- Holds a spray nozzle below a drone's motor; the hose runs outside it.
- Datum: the underside of the motor pod; all depths downward.
- Upper socket, aluminium: 16 mm bore, mouth at 22 mm, floor at 4 mm.
- Lower socket, in the plastic nozzle body: bore just under 16 mm (15.975), mouth at 116 mm, floor at 132 mm. The nozzle must seat on that floor.
- Both joints are permanent.
- The nozzle's cap ends at 210 mm. Crews pull on it with up to 50 N sideways when they change tips.
- In the rotor's wash, wet with crop chemicals.
- It flies, so grams count.
- 1200 a year.

Two round sockets in line ask for nothing more than a straight tube. A stock size, 15.875 mm with a 1 mm wall, enters both bores with 0.1 mm or so left for adhesive. It only needs sawing and anodising.

The sideways pull is the load that counts. The tube is most strained where it leaves the upper socket: 50 N x 188 mm = 9.4 N m. With a section modulus of 164 mm³ that is 57 MPa, about a fifth of what 6061-T6 yields at. The tube weighs only about 16 g.

It is 127.5 mm long. Standing on the lower socket's floor at 132 mm, it ends 0.5 mm short of the upper socket's floor. So the nozzle always seats on the tube, and the saw's tolerance and spare adhesive go into the gap above. That gap also leaves the nozzle's height free, so a stop must hold the nozzle at its depth while the upper joint sets. That leaves 17.5 mm bonded at the top and 16 mm at the bottom, each about one diameter.

The part in build123d (millimetres):

```python
"""Nozzle stalk. It stands on z = 0 with z up; that end is 132 mm below the pod's underside.

MOUNT_BOTTOM, MOUNT_FOOT and STALK_END are heights from the axis of the drone's arm; the pod's underside is MOUNT_FOOT.
"""

from build123d import *

LEAD_IN = 0.5
MOUNT_BOTTOM = -23
FIN_H = 5
STALK_D, STALK_WALL, STALK_END = 15.875, 1, -160
FLANGE_FLOOR = 4
UP = (Align.CENTER, Align.CENTER, Align.MIN)
MOUNT_FOOT = MOUNT_BOTTOM - FIN_H
STALK_L = MOUNT_FOOT - FLANGE_FLOOR - LEAD_IN - STALK_END
outside = STALK_D
bore = STALK_D - 2 * STALK_WALL
height = STALK_L

with BuildPart() as part:
    Cylinder(outside / 2, height, align=UP)
    Cylinder(bore / 2, height, align=UP, mode=Mode.SUBTRACT)

result = part.part
```
